This deck carries a robot arm along its track. Datum: the arm's swing axis at the deck's top, x along the track.

- Arm foot, 600 × 660, on top: M20 screws at (±180, ±290) and (±260, ±195); 12 mm dowels at (−250, −270) and (250, 270), the second a diamond pin whose collar, 16 mm wide and 2 mm high, lies sunk in the deck.
- Four guide blocks below, 120 wide, centred at (±280, ±290): M12 at ±40, ±50 from each centre.
- Rack drive below: M12 at x = −329.5 and −184.5, y = −465.5, −559.5 and −653.5. It lifts the deck with 3.4 kN at y = −409 and has only 0.04 mm of play.
- Strikers below: M12 at x = ±330, y = ±35 and ±100.
- Chain bracket on top: M8 at x = −372 and −324, y = −810 and −750.
- Switch cam below: M8 at x = ±70, y = 178.
- Gland for the drive's cables, on top: M25 × 1.5 at (342, −825).

Hood, covers and pipes need small screw holes. Front blocks and drive must go back to the same place after service. Moving mass 1,020 kg, tilt 4.6 kN m. 300 a year.

One plate, 790 × 1,425 × 30 mm, reaches from the bed's far edge to the chain bracket in front. It is S355 bought ground on both faces, so the large surfaces need no milling. Plasma cuts the outline, a jig guides the drills, and the router sinks the screw heads and breaks the edges.

The thickness serves two things. An M20 thread gets 30 mm, one and a half diameters, with no nuts to reach from below. And the drive hardly lifts the deck: even a strip 200 mm wide, held at the blocks' centre 119 mm away, rises only 0.02 mm under 3.4 kN.

The arm's foot covers some of the block screws, so all M12 heads are sunk 13 mm, which leaves 17 mm under them.

Six blind 10 mm holes in the underside take dowels, four against the front blocks' outer sides and two beside the drive. Parts pushed against them return to their places.

The part in build123d (millimetres):

```python
"""Carriage plate."""

from functools import cache
from typing import NamedTuple
from build123d import *

TRACK_W = 1130
GAUGE = 580  # between the beams, and between the rails
BLOCK_W = 120
BLOCK_H = 60
BLOCK_HOLES = (80, 100)
BLOCK_X = 280
PLATE_L, PLATE_FRONT, PLATE_T = 790, -860, 30  # carriage plate, of ground stock
DATUM_DOWEL, DATUM_PITCH = (10, 30), 70  # beside the front blocks and the drive's cheek
DRIVE_X = -257
DRIVE_FACE = -478
DRIVE_T = 25
CHEEK_X = 72.5
DRIVE_SCREW_PITCH = 94
STRIKER_X = 330
STRIKER_HOLES = (-100, -35, 35, 100)
SWITCH_Y = 178
APRON_LAP = 40
CHAIN_Y = -780
TONGUE_T = 8
GLAND_AT, MANIFOLD_AT, CLIP_AT = (342, -825), (75, -513), (-170, -845)
STOCK = 3  # for cored pockets in castings; this plate has none
BASE_BOLTS = [*((x, y) for x in (-180, 180) for y in (-290, 290)), *((x, y) for x in (-260, 260) for y in (-195, 195))]
BASE_DOWEL = (12, 40)
BASE_DOWELS = [(-250, -270), (250, 270)]
COLLAR_SEAT = (6, 2.2)
EDGE_BREAK = 0.5
PITCH = {3: 0.5, 4: 0.7, 5: 0.8, 6: 1, 8: 1.25, 10: 1.5, 12: 1.75, 16: 2, 20: 2.5}
GLAND_PITCH = 1.5
CLEARANCE = {3: 3.4, 4: 4.5, 5: 5.5, 6: 6.6, 8: 9, 10: 11, 12: 13.5, 16: 17.5, 20: 22}
COUNTERBORE = {6: 11, 8: 15, 10: 18, 12: 20}
CUT = Mode.SUBTRACT
STANDING = (Align.CENTER, Align.CENTER, Align.MIN)


def disc(d, z0, z1, on=Plane.XY, at=((0, 0),), mode=Mode.ADD):
    """Cylinders between two heights over a plane."""
    with Locations(*[on.location * Pos(x, y, min(z0, z1)) for x, y in at]):
        Cylinder(d / 2, abs(z1 - z0), align=STANDING, mode=mode)


def block(x0, x1, y0, y1, z0, z1, r=0, on=Plane.XY, mode=Mode.ADD, taper=0):
    """A box between its faces; r rounds its upright edges, up to a slot. With taper it narrows from z0 to z1."""
    w, h = abs(x1 - x0), abs(y1 - y0)
    with BuildSketch(on.offset(z0)) as plan:
        with Locations(((x0 + x1) / 2, (y0 + y1) / 2)):
            if not r:
                Rectangle(w, h)
            elif 2 * r < min(w, h):
                RectangleRounded(w, h, r)
            elif w == h:
                Circle(r)
            else:
                SlotOverall(max(w, h), min(w, h), rotation=0 if w > h else 90)
    extrude(plan.sketch, z1 - z0, dir=on.z_dir, taper=taper, mode=mode)


def outline(points, on=Plane.XY):
    """A sketch through corners (x, y), or (x, y, radius) where they are rounded."""
    with BuildSketch(on) as plan:
        with BuildLine():
            Polyline(*[p[:2] for p in points], close=True)
        make_face()
        for p in points:
            if len(p) > 2:
                fillet(plan.vertices().sort_by_distance((*p[:2], 0))[0], p[2])
    return plan.sketch


def prism(points, z0, z1, on=Plane.XY, mode=Mode.ADD, taper=0):
    extrude(outline(points, on.offset(z0)), z1 - z0, dir=on.z_dir, taper=taper, mode=mode)


def turned(profile, on=Plane.XY, mode=Mode.ADD):
    """A profile of (radius, height) revolved about the plane's normal."""
    revolve(outline(profile, Plane(on.origin, on.x_dir, -on.y_dir)), Axis(on.origin, on.z_dir), mode=mode)


def grid(xs, ys):
    return [(x, y) for x in xs for y in ys]


def facing(way, x=0, y=0, z=0):
    """The plane at a point that looks along an axis, such as "-Y". Its own x is X, or Y if it looks along X."""
    normal = [(way[1] == axis) * (1 if way[0] == "+" else -1) for axis in "XYZ"]
    return Plane((x, y, z), (0, 1, 0) if way[1] == "X" else (1, 0, 0), normal)


def shifted(plane, x=0, y=0):
    return Plane(plane.from_local_coords((x, y)), plane.x_dir, plane.z_dir)


class Holes(NamedTuple):
    """Holes that go into a face. The plane looks out of the metal."""
    face: Plane
    at: list
    d: float
    depth: float
    kind: str = "drill"  # or "tap", "ream"
    blind: bool = False
    sink: float = 0  # depth of a counterbore
    sink_d: float = 0
    pitch: float = 0
    cone: float = 0  # diameter of a countersink

    def seats(self, place=Location()):
        return [place * self.face.location * Pos(x, y, -self.sink) for x, y in self.at]

    def threads(self):
        return [{"male": False, "d": self.d, "pitch": self.pitch, "from": list(self.face.from_local_coords((x, y, 0))), "to": list(self.face.from_local_coords((x, y, -self.depth)))} for x, y in self.at]


def clear(face, at, m, depth, sink=0):
    return Holes(face, at, CLEARANCE[m], depth, sink=sink, sink_d=COUNTERBORE[m] if sink else 0)


def tapped(face, at, m, depth=0, through=0, pitch=0):
    return Holes(face, at, m, through or depth or 2 * m, "tap", not through, pitch=pitch or PITCH[m])


def gland_threads(face, at, m, through):
    return tapped(face, at, m, through=through, pitch=GLAND_PITCH)


class Pocket(NamedTuple):
    """A milled recess with round corners, from its mouth down. kind: "solid", "cored" (cast with STOCK), or "face" (a raised face, milled over)."""
    face: Plane
    w: float
    h: float
    r: float
    depth: float
    kind: str
    band: float  # how far the floor reaches in from the wall
    fit: bool = False  # H7, with a lead-in


class BackFace(NamedTuple):
    """The seat for screw heads behind a flange, which a disc cutter reaches from the side. The plane looks into the flange."""
    face: Plane
    inner: float
    outer: float
    width: float


class Rim(NamedTuple):
    """The edge of a face, which a chamfer mill breaks. The plane looks out of the metal."""
    face: Plane
    contour: list | float  # corners, or a diameter
    inside: bool = False  # the mouth of a bore
    gap: float = 0  # degrees that a round one leaves out to each side of +X


def plate_rims(corners, z0, z1):
    """Round both faces of a plate."""
    return [Rim(facing("+Z", z=z1), corners), Rim(facing("-Z", z=z0), [(x, -y, *r) for x, y, *r in corners[::-1]])]


def break_edge(rim):
    face, size = rim.face, EDGE_BREAK
    if isinstance(rim.contour, list):
        with BuildPart() as burr:
            extrude(Face(outline(rim.contour).wire().offset_2d(size / 2)), size, dir=(0, 0, -1))
            prism(rim.contour, -size, size, mode=CUT, taper=45)
        add(face.location * burr.part, mode=CUT)
        return
    r, into = rim.contour / 2, size if rim.inside else -size
    start = Plane(face.location * Rot(0, 0, rim.gap) * Rot(90, 0, 0))
    revolve(outline([(r + into, 0), (r - into / 2, 0), (r - into / 2, -1.5 * size)], start), Axis(face.origin, face.z_dir), 360 - 2 * rim.gap, mode=CUT)


def machine(*features):
    """Takes holes, pockets and edge breaks out of the piece that is being built."""
    for f in features:
        if isinstance(f, Rim):
            break_edge(f)
            continue
        if isinstance(f, BackFace):
            turned([(f.inner / 2, 0), (f.outer / 2, 0), (f.outer / 2, -f.width), (f.inner / 2, -f.width)], f.face, CUT)
            continue
        if isinstance(f, Pocket):
            block(-f.w / 2, f.w / 2, -f.h / 2, f.h / 2, -f.depth, STOCK + 1 if f.kind == "cored" else 0, f.r, f.face, CUT)
            if f.fit:
                turned([(0, 0), (f.r + 0.6, 0), (f.r - 0.4, -1), (0, -1)], f.face, CUT)
            continue
        disc(f.d, -f.depth - (0 if f.blind else 0.5), 0, f.face, f.at, CUT)
        if f.sink:
            disc(f.sink_d, -f.sink, 0, f.face, f.at, CUT)
        for x, y in f.at if f.cone else ():
            turned([(0, 0), (f.cone / 2, 0), (0, -f.cone / 2)], shifted(f.face, x, y), CUT)
        if f.kind == "tap" and f.blind:
            disc(f.d - f.pitch, -f.depth - 3 * f.pitch, 0, f.face, f.at, CUT)


def collar_seat(face, at, d, depth, blind=False):
    """The hole for a diamond pin with a collar."""
    return Holes(face, [at], d, depth, "ream", blind, COLLAR_SEAT[1], d + COLLAR_SEAT[0])


BLOCK_THREADS = tapped(Plane.XY.offset(BLOCK_H), grid(*[(-v / 2, v / 2) for v in BLOCK_HOLES]), 12, through=22)


def clamp_screws(d):
    return clear(Plane.XY.offset(d + 12), [(0, -d / 2 - 7), (0, d / 2 + 7)], 6, d + 12)


MANIFOLD_SCREWS = clear(Plane.XY.offset(20), [(-46, 0), (46, 0)], 5, 20)
MANIFOLD_PORTS = [16 * k for k in range(-2, 3)]
TOP = Plane.XY


def rectangle(x0, x1, y0, y1, r=0):
    return [(x, y, r) if r else (x, y) for x, y in ((x0, y0), (x1, y0), (x1, y1), (x0, y1))]


BLOCKS = grid((-BLOCK_X, BLOCK_X), (-GAUGE / 2, GAUGE / 2))
DRIVE_TOP_Y = [DRIVE_FACE + DRIVE_T / 2 - k * DRIVE_SCREW_PITCH for k in range(3)]
APRON_HOLES = [(PLATE_L / 2 - APRON_LAP / 2, y) for y in (-520, -400, 400, 520)]
PLATE = rectangle(-PLATE_L / 2, PLATE_L / 2, PLATE_FRONT, TRACK_W / 2, 10)
BLOCK_SCREWS = clear(TOP, [(x + u, y + v) for x, y in BLOCKS for u, v in BLOCK_THREADS.at], 12, PLATE_T, 13)
DRIVE_SCREWS = clear(TOP, grid((DRIVE_X - CHEEK_X, DRIVE_X + CHEEK_X), DRIVE_TOP_Y), 12, PLATE_T, 13)
STRIKER_SCREWS = clear(TOP, grid((-STRIKER_X, STRIKER_X), STRIKER_HOLES), 12, PLATE_T, 13)
CAM_SCREWS = clear(TOP, [(-70, SWITCH_Y), (70, SWITCH_Y)], 8, PLATE_T, 13)
HOOD_SCREWS = clear(TOP, [(-120, -620), (290, -620), (-80, -790), (270, -790)], 6, PLATE_T, 7)
TONGUE_SCREWS = clear(TOP.offset(TONGUE_T), grid((-372, -324), (CHAIN_Y - 30, CHAIN_Y + 30)), 8, TONGUE_T)
GREASE_HOLES = Holes(TOP, [(MANIFOLD_AT[0] + 1.5 * x, -400) for x in MANIFOLD_PORTS], 8, PLATE_T)
CLIP_D = 14
DATUM_PAIR = (-DATUM_PITCH / 2, DATUM_PITCH / 2)
DATUMS = [*((x + u, -(GAUGE + BLOCK_W + DATUM_DOWEL[0]) / 2) for x in (-BLOCK_X, BLOCK_X) for u in DATUM_PAIR),
          *((DRIVE_X + CHEEK_X + (DRIVE_T + DATUM_DOWEL[0]) / 2, y + DRIVE_SCREW_PITCH / 2) for y in DRIVE_TOP_Y[1:])]
DATUM_HOLES = Holes(facing("-Z", z=-PLATE_T), [(x, -y) for x, y in DATUMS], DATUM_DOWEL[0], DATUM_DOWEL[1] / 2 + 4, "ream", True)
PLATE_HOLES = [BLOCK_SCREWS, DRIVE_SCREWS, STRIKER_SCREWS, CAM_SCREWS, HOOD_SCREWS, GREASE_HOLES,
               tapped(TOP, BASE_BOLTS, 20, through=PLATE_T), Holes(TOP, BASE_DOWELS[:1], BASE_DOWEL[0], PLATE_T, "ream"), collar_seat(TOP, BASE_DOWELS[1], BASE_DOWEL[0], PLATE_T), DATUM_HOLES,
               tapped(TOP, TONGUE_SCREWS.at, 8, through=PLATE_T), gland_threads(TOP, [GLAND_AT], 25, PLATE_T),
               tapped(TOP, [(way * x, y) for x, y in APRON_HOLES for way in (-1, 1)], 6),
               tapped(shifted(TOP, *MANIFOLD_AT), MANIFOLD_SCREWS.at, 5, 12), tapped(shifted(TOP, CLIP_AT[0], CLIP_AT[1] + 14), clamp_screws(CLIP_D).at, 6)]
PLATE_RIMS = plate_rims(PLATE, -PLATE_T, 0)


@cache
def make_carriage_plate():
    with BuildPart() as plate:
        prism(PLATE, -PLATE_T, 0)
        machine(*PLATE_HOLES, *PLATE_RIMS)
    return plate.part


result = make_carriage_plate()
```
